The foot of a robot arm has a box with a window, through which power and data enter. This part closes the window and carries the connectors.

- The window is 74 × 46 mm, in a flat face that reaches at least 49 mm to each side of its centre and 38 mm up and down. Four M3 threads, 6 mm deep, lie on 84 × 58 mm about the same centre.
- Two M12 data sockets: neck 16 mm, head 19 mm, nut 19 mm across flats.
- One power socket: neck 22 mm, head 28 mm, nut 26 mm across flats. Its angled plug sends a 9 mm lead upward.
- One signal lamp: neck 8 mm, head 10 mm. It must stay in view with the plugs in.
- All nuts go on from behind, within the window.
- Dripping water must stay out; a liquid gasket may be used.
- Plugs are pulled by hand. Five a year.

Everything here mounts in round holes in a panel, so a flat plate is enough: 3 mm 5052, laser-cut in one pass. Its cut edges are then broken by 0.3 mm, since hands pull the plugs beside them.

At 94 × 68 mm with 5 mm corners it overlaps the window by 10 mm at the sides and 11 mm above and below. That is the land for the gasket, and the four 3.4 mm screw holes lie in it. An M3 × 8 screw has 5 mm of thread behind the plate.

The power socket sits to the left at (−16, −6), where its lead can rise freely. The data sockets stand one above the other at x = 25, 23 mm apart, which leaves 4 mm between their heads. The lamp is low between them and the power socket, at (7, −11), so the rising lead doesn't hide it.

Each hole is 0.2 mm larger than its neck: 22.2, 16.2 and 8.2 mm.

The data sockets' nuts are 21.9 mm across their corners. On a socket 12 mm above the window's centre, a nut with a corner up would end 0.03 mm from the window's upper edge, which is less than the 0.3 mm of play in screws and neck, and it could strike the edge as the plate goes on. So the sockets stand 11.5 mm above and below the centre, which leaves at least 0.53 mm at either edge, however the nuts are turned.

The 0.3 mm break on the cut edges isn't drawn in the model below; a comment there asks for it.

The part in build123d (millimetres):

```python
"""Connector plate."""

from functools import cache
from build123d import *

CLEAR = {2.5: 2.9, 3: 3.4, 4: 4.5, 5: 5.5, 6: 6.6, 8: 9}  # ISO 273 clearance holes
BOX_PLATE = (94, 68)
BOX_SCREWS = (84, 58)
BOX_PLATE_T = 3
SOCKETS, PILOT_LAMP, POWER_SOCKET = [(25, 11.5), (25, -11.5)], (7, -11), (-16, -6)  # the sockets' nuts clear the window's edges at any angle
POWER_SOCKET_D = 22


@cache
def make_connector_plate():
    with BuildPart() as plate:
        with BuildSketch():
            RectangleRounded(*BOX_PLATE, 5)
            with GridLocations(*BOX_SCREWS, 2, 2):
                Circle(CLEAR[3] / 2, mode=Mode.SUBTRACT)
            with Locations(*SOCKETS):
                Circle(8.1, mode=Mode.SUBTRACT)  # M12 panel socket with an M16 neck
            with Locations(PILOT_LAMP):
                Circle(4.1, mode=Mode.SUBTRACT)
            with Locations(POWER_SOCKET):
                Circle(POWER_SOCKET_D / 2 + 0.1, mode=Mode.SUBTRACT)
        extrude(amount=BOX_PLATE_T)  # the cut edges are then broken by 0.3, which isn't drawn
    return plate.part


result = make_connector_plate()
```
